This part carries a servo motor on its machine and holds the front bearing. Stations run rearward from the flange face.

- Machine: pilot 130 j6, 3.5 forward; four 11 mm holes on 165 mm, on the diagonals, with M10 screws put in from behind. Gear oil wets this side, and a hub on the shaft turns with its rear face in the flange plane.
- Shaft seal 40 × 7, from 3.3 to 10.3.
- Bearing 52 × 15, from 14 to 29, stopped at the front. A shaft circlip just ahead of it is fitted from the front.
- Keeper plate, 74 mm across, on the bearing's rear face; three M4 on 63 mm.
- Motor housing: face at 65, bore 126 × 9, sealed by a 123 × 2 O-ring; 3 mm dowel at (27, 64.5).
- Four M6 tie bolts on 151 mm, on the diagonals, arrive from the rear; up to 8.4 kN each.
- Bearing load 853 N; motor torque 30 Nm; 130 °C.
- 2,000 a year.

Flange, bearing seat and housing spigot have to run true to each other, so I make them one piece. It is gravity die cast in A356 and turned from both sides.

The M10 screws need room behind the flange, so a neck joins flange and collar. It is 132 mm round, with flats 126 mm apart on the diagonals, which leaves 19.5 mm from each screw's centre. The neck is an undercut, so a sand core forms it. Four 8 mm ribs stiffen it between the screws.

Inside, six ribs tie the 80 mm bearing hub to the wall. The keeper's threads are blind from the rear, so no screw hole opens to the oil. A 118 mm recess, which reaches 3 mm behind the flange plane, clears the turning hub. The seal's stop is 36 mm wide, so that the circlip can pass it.

The spigot is 125.9 mm across and 8 mm long. Its groove squeezes the O-ring by 25 %. The tie bolts screw into 11 mm of collar.

The part in build123d (millimetres):

```python
"""Front shield."""

import math
from build123d import *

FRAME = 142  # across the flats
CORNER_D = 167  # circle that cuts the body's corners
FLANGE_T, FLANGE_R = 12, 14
BOLT_PCD, BOLT_D = 165, 11  # IEC 60072 flange FF165
PILOT_D, PILOT_H = 130, 3.5  # IEC 60072 pilot, j6
NECK_D, NECK_FLATS, NECK_RIB, NECK_BLEND = 132, 126, 8, 1.5
COLLAR_X = 54
HOUSING_X = 65
TIE_PCD = 151
TIE_D = 6
DOWEL_AT = (27, 64.5)
DOWEL_SLIP_D = 3.3
DOWEL_HOLE = 6
LEAD_IN = 0.5
DRAFT = 2
EDGE_DRAFT = 1
REGISTER_D, SPIGOT_PLAY, SPIGOT_L = 126, 0.1, 8
SPIGOT_D = REGISTER_D - SPIGOT_PLAY
GROOVE_D = 123
GROOVE_W = 2.7
GROOVE_AT = 2
RECESS_D, RECESS_X, FRONT_WALL_X = 118, 3, 15  # a hub on the shaft's shoulder runs clear of the recess and the seal
ROOM_D = 110  # inside the spigots
HUB_D, HUB_RIB, HUB_RIB_X, HUB_RIBS = 80, 6, 25, 6
SEAL_OD, SEAL_W, SEAL_STOP_D, CLIP_ROOM_D, CLIP_ROOM_X = 40, 7, 36, 46, 11.5  # the circlip passes the seal's stop
FRONT_BEARING, FRONT_BEARING_X = (25, 52, 15), 14  # 6205
KEEPER_X = FRONT_BEARING_X + FRONT_BEARING[2]
KEEPER_D = 74
KEEPER_PCD = 63
KEEPER_PLAY = 0.4
KEEPER_FLOOR_X = KEEPER_X - 0.3  # the keeper bears on the outer ring
HUB_X = KEEPER_X + 2  # the hub's rim is the keeper's pilot
END_THREAD = 8
END_TAP = (19, 25)
END_DRILL = 6.8
UP = (Align.CENTER, Align.CENTER, Align.MIN)
DOWN = (Align.CENTER, Align.CENTER, Align.MAX)


def tan(degrees):
    return math.tan(math.radians(degrees))


def polar(radius, degrees):
    return radius * math.cos(math.radians(degrees)), radius * math.sin(math.radians(degrees))


def ring_of(diameter, count, start):
    return [polar(diameter / 2, start + k * 360 / count) for k in range(count)]


TIES = ring_of(TIE_PCD, 4, 45)
KEEPER_SCREWS = ring_of(KEEPER_PCD, 3, 90)


def section(*points):
    """A half section of (diameter, z) corners, to be revolved about Z."""
    with BuildSketch(Plane.XZ) as sketch:
        Polygon(*[(d / 2, z) for d, z in points], align=None)
    return sketch.sketch


def body_outline(grown=0.0, z=0.0):
    with BuildSketch(Plane.XY.offset(z)) as sketch:
        Rectangle(FRAME + 2 * grown, FRAME + 2 * grown)
        Circle(CORNER_D / 2 + grown, mode=Mode.INTERSECT)
    return sketch.sketch


def spigot(face, way, length):
    """Corners of a spigot with its O-ring groove and lead-in, from the joint's face outward."""
    steps = [(SPIGOT_D, 0), (SPIGOT_D, GROOVE_AT), (GROOVE_D, GROOVE_AT), (GROOVE_D, GROOVE_AT + GROOVE_W), (SPIGOT_D, GROOVE_AT + GROOVE_W),
             (SPIGOT_D, length - LEAD_IN), (SPIGOT_D - 2 * LEAD_IN, length)]
    return [(d, face + way * z) for d, z in steps]


def blind_hole(d, depth):
    """A hole down from the origin, with a drill's point."""
    with BuildPart() as hole:
        revolve(section((0, 0), (d, 0), (d, -depth), (0, -depth - d / 2 / tan(59))), Axis.Z)
    return hole.part


TAPPED = {3: (2.5, 7.5, 9), 4: (3.3, 12, 13.5), 5: (4.2, 11, 12.5), END_THREAD: (END_DRILL, *END_TAP)}  # size: tap drill, depth of the thread and of the drill


def tapped_hole(size, depths=None):
    drill, thread, depth = TAPPED[size] if depths is None else (TAPPED[size][0], *depths)
    with BuildPart() as hole:
        add(blind_hole(drill, depth))
        Cylinder(size / 2, thread, align=DOWN)
    return hole.part


def front_shield_skin(stock=0.0):
    """Flange, neck and collar. The edges of flange and collar lean away from the neck, by their draft."""
    lean = tan(EDGE_DRAFT)
    with BuildPart() as skin:
        with BuildSketch(Plane.XY.offset(FLANGE_T)):
            RectangleRounded(FRAME, FRAME, FLANGE_R)
        extrude(amount=FLANGE_T + stock, dir=(0, 0, -1), taper=EDGE_DRAFT)
        loft([body_outline(0, COLLAR_X), body_outline(-lean * (HOUSING_X - COLLAR_X + stock), HOUSING_X + stock)], ruled=True)
        with BuildSketch(Plane.XY.offset(FLANGE_T)) as neck:
            Circle(NECK_D / 2)
            Rectangle(NECK_FLATS, NECK_FLATS, rotation=45, mode=Mode.INTERSECT)  # room for the bolts
        extrude(amount=COLLAR_X - FLANGE_T)
        fillet(skin.edges().filter_by(Plane.XY).filter_by(lambda e: math.hypot((e @ 0.5).X, (e @ 0.5).Y) < NECK_D / 2 + 0.1), NECK_BLEND)
        with BuildSketch(Plane.XY.offset(FLANGE_T)) as ribs:
            add(neck.sketch_local)
            Rectangle(FRAME, NECK_RIB)
            Rectangle(NECK_RIB, FRAME)
            fillet(ribs.vertices().filter_by(lambda v: min(abs(v.X), abs(v.Y)) < NECK_RIB and max(abs(v.X), abs(v.Y)) < NECK_D / 2), 2)
            fillet(ribs.vertices().filter_by(lambda v: max(abs(v.X), abs(v.Y)) > FRAME / 2 - 0.1), 1)
        extrude(amount=COLLAR_X - FLANGE_T)
    return skin.part


def front_shield_room(hub_x=HUB_X):
    """The hollow of the neck, round the bearing's hub and its ribs."""
    mouth = HOUSING_X + SPIGOT_L
    with BuildPart() as room:
        with BuildSketch(Plane.XZ) as half:
            Polygon((0, hub_x), (HUB_D / 2 - (hub_x - HUB_X) * tan(DRAFT), hub_x), (HUB_D / 2 + (HUB_X - FRONT_WALL_X) * tan(DRAFT), FRONT_WALL_X),
                    (ROOM_D / 2 - (mouth - FRONT_WALL_X) * tan(DRAFT), FRONT_WALL_X), (ROOM_D / 2 + 10 * tan(DRAFT), mouth + 10), (0, mouth + 10), align=None)
            fillet(half.vertices().group_by(Axis.Y)[0], 3)
        revolve(axis=Axis.Z)
        for k in range(HUB_RIBS):
            with BuildSketch(Plane.YZ.rotated((0, 0, k * 360 / HUB_RIBS)).offset(HUB_D / 2 - 3)) as rib:
                foot = HUB_RIB / 2 + (HUB_RIB_X - FRONT_WALL_X + 1) * tan(DRAFT)
                Polygon((-foot, FRONT_WALL_X - 1), (foot, FRONT_WALL_X - 1), (HUB_RIB / 2, HUB_RIB_X), (-HUB_RIB / 2, HUB_RIB_X), align=None)
                fillet(rib.vertices().group_by(Axis.Y)[-1], 2)
            extrude(amount=(ROOM_D - HUB_D) / 2 + 5, mode=Mode.SUBTRACT)
    return room.part


FRONT_BORE = [(SEAL_OD + 2 * LEAD_IN, RECESS_X), (SEAL_OD, RECESS_X + LEAD_IN), (SEAL_OD, RECESS_X + SEAL_W + 0.3), (SEAL_STOP_D, RECESS_X + SEAL_W + 0.3), (SEAL_STOP_D, CLIP_ROOM_X),
              (CLIP_ROOM_D, CLIP_ROOM_X), (CLIP_ROOM_D, FRONT_BEARING_X), (FRONT_BEARING[1], FRONT_BEARING_X), (FRONT_BEARING[1], KEEPER_FLOOR_X - LEAD_IN), (FRONT_BEARING[1] + 2 * LEAD_IN, KEEPER_FLOOR_X),
              (KEEPER_D + KEEPER_PLAY, KEEPER_FLOOR_X), (KEEPER_D + KEEPER_PLAY, HUB_X - LEAD_IN), (KEEPER_D + KEEPER_PLAY + 2 * LEAD_IN, HUB_X)]

with BuildPart() as shield:
    add(front_shield_skin())
    revolve(section((0, -PILOT_H), (PILOT_D - 2 * LEAD_IN, -PILOT_H), (PILOT_D, LEAD_IN - PILOT_H), (PILOT_D, 0), (0, 0)), Axis.Z)
    revolve(section((0, HOUSING_X), *spigot(HOUSING_X, 1, SPIGOT_L), (0, HOUSING_X + SPIGOT_L)), Axis.Z)
    add(front_shield_room(), mode=Mode.SUBTRACT)
    revolve(section((0, -PILOT_H), (RECESS_D, -PILOT_H), (RECESS_D, RECESS_X), *FRONT_BORE, (0, HUB_X)), Axis.Z, mode=Mode.SUBTRACT)
    with PolarLocations(BOLT_PCD / 2, 4, 45):
        Cylinder(BOLT_D / 2, FLANGE_T, align=UP, mode=Mode.SUBTRACT)
    with Locations(*[(x, y, COLLAR_X - 1) for x, y in TIES]):
        Cylinder(TIE_D / 2, HOUSING_X - COLLAR_X + 1, align=UP, mode=Mode.SUBTRACT)  # M6
    with Locations(*[(x, y, KEEPER_FLOOR_X) for x, y in KEEPER_SCREWS]):
        add(tapped_hole(4), mode=Mode.SUBTRACT)
    with Locations((*DOWEL_AT, HOUSING_X)):
        add(blind_hole(DOWEL_SLIP_D, DOWEL_HOLE), mode=Mode.SUBTRACT)

result = shield.part
```
